A camera inside a robot's plastic shell looks out through a small opening. This piece closes the opening from behind.

- The shell's wall there is 3 mm thick and leans back 32.6° from upright. Its inner face is curved across, with a radius of 284.2 mm, and straight along the slope.
- The opening is 27 wide and 15 high seen from the front, which is 17.8 along the slope.
- From the opening's middle, the straight inner wall runs 12 mm down the slope and 16.6 mm up.
- A foam seal presses close behind, so the piece may be 3 mm thick at most.
- It should look black from outside and pass near infrared to the camera.
- No load but wiping with disinfectant. 300 a year.

The window needs clear optics in one gentle curve, so it is cut by laser from 2 mm acrylic and bent hot. The sheet is a dark grade that passes infrared, which hides the camera without a coating that wiping could wear off.

Acrylic does not stand every disinfectant: alcohol crazes it, soonest where cutting and bending have left stress. So the bent pane is annealed on its former for two hours at 80 °C, and cooled slowly, before it is bonded. That takes out most of the stress but does not make acrylic proof against alcohol. The writer of the robot's instructions is therefore asked to allow only disinfectant wipes without alcohol, such as those with dilute hydrogen peroxide, which acrylic stands.

The pane is 37 × 22 mm. That laps the opening by 5 mm at each side and by 2.1 above and below, enough for a bond line all round. More height would run into the bend at the foot of the slope: half of 22 is 11, and the straight wall ends at 12. The outer face is bent to 284.1 mm, the wall's radius less the glue line, so the glue keeps an even thickness. The corners have a radius of 4 mm.

The model, in FreeCAD:

```python
"""Small window. Bent to lie behind the shell's sloping wall, and annealed on its former before it is bonded.

It is drawn upright, with its outer face toward -y. The origin is on the axis of the bend, at the pane's mid-height and 284.1 behind its outer face.
"""

import math
import FreeCAD as App
import Part
from FreeCAD import Vector

BOND = 0.1  # glue line
BASE_R, BASE_TOP_R = 250, 234
BASE_KNEE = 258
BASE_Z1 = 283
SHELL_T = 3
PEEP_Z = 269
PANE = (37, 22, 4)
PANE_T = 2


def arc_panel(radius, t, span, z, h, corner):
    """A curved panel of span degrees, centred on the front."""
    base = Vector(0, 0, z - h / 2)
    axis = Vector(0, 0, 1)
    sector = Part.makeCylinder(radius, h, base, axis, span)
    sector.rotate(Vector(0, 0, 0), axis, -90 - span / 2)
    panel = sector.cut(Part.makeCylinder(radius - t, h, base, axis))
    # the short edges through the thickness
    corners = [e for e in panel.Edges if abs(e.Length - t) < 1e-4]
    return panel.makeFillet(corner, corners)


def span_of(width, radius):
    return 2 * math.degrees(math.asin(width / 2 / radius))


BEVEL = math.atan2(BASE_R - BASE_TOP_R, BASE_Z1 - BASE_KNEE)
PANE_R = (BASE_R - (PEEP_Z - BASE_KNEE) * math.tan(BEVEL) - SHELL_T / math.cos(BEVEL)) / math.cos(BEVEL) - BOND
size = PANE
radius = PANE_R
t = PANE_T
z = 0

result = arc_panel(radius, t, span_of(size[0], radius), z, *size[1:])
Part.show(result)
```
